- Front panel of a small switch box on a four-head glue machine. Each head has a toggle switch and a lamp, in the heads' order from left to right.
- Box: 86 mm high and 144 mm wide outside, open in front. Lips 14 mm deep run along its two ends, with M3 nuts 33 mm above and below the middle and 64 mm to either side.
- Toggles: 6 mm threaded neck, body 13 x 8 mm and 12 mm deep, nut 10 mm across flats.
- Lamps: 6 mm neck, 8 mm rim, the same nut.
- A thumb pushes with up to 20 N.
- Indoors, with gloves that may carry glue.
- 150 a year.

With no tooling to repay, a laser-cut blank is enough: 5052 sheet, 1.52 mm thick, with no bends. Between the lips it spans 116 mm. A 20 N push in the middle bends it about 0.4 mm (F L³ / 48 E I, with I = 25 mm⁴), which a thumb does not notice.

The blank is 84 x 140 mm, a little smaller than the box all round, so that no sharp edge overhangs. Its corners have a 4 mm radius, and it is tumbled before powder coating.

The four toggles stand in a row at mid-height, 33 mm apart, so that a gloved thumb moves one at a time. Each lamp sits 20 mm below its toggle, clear of both nuts and plainly paired with it. All eight holes are 6.3 mm, for the same size of neck. Four 3.4 mm holes take the lid screws.

The model, in CadQuery:

```python
"""Selector lid, from the middle of its back: x points down, y to the right as the user sees it, z out of the box."""

import cadquery as cq


def both(offset, about=0):
    return [about - offset, about + offset]


def row(count, pitch, about=0):
    return [about + (k - (count - 1) / 2) * pitch for k in range(count)]


def grid(firsts, seconds):
    return [(a, b) for a in firsts for b in seconds]


SHEET = 1.52
CLEAR = {3: 3.4, 4: 4.5, 5: 5.5, 6: 6.6, 8: 9}
LID_INSET = 2
LID_SCREW_INSET = 8
SELECTOR_BOX = (86, 144, 44)
TOGGLE_D = 6
HEAD_TOGGLES, HEAD_LAMPS = grid([0], row(4, 33)), grid([20], row(4, 33))


def lid_screws(tray):
    w, l, h = tray
    return grid(both(w / 2 - LID_SCREW_INSET - 2), both(l / 2 - LID_SCREW_INSET))


def tray_lid(tray):
    w, l, h = tray
    return (
        cq.Workplane("XY")
        .rect(w - LID_INSET, l - 2 * LID_INSET)
        .extrude(SHEET)
        .edges("|Z")
        .fillet(4)
        .faces(">Z")
        .workplane(origin=(0, 0, SHEET))
        .pushPoints(lid_screws(tray))
        .hole(CLEAR[3])
    )


lid = (
    tray_lid(SELECTOR_BOX)
    .faces(">Z")
    .workplane(origin=(0, 0, SHEET))
    .pushPoints(HEAD_TOGGLES + HEAD_LAMPS)
    .hole(TOGGLE_D + 0.3)
)

result = lid
```
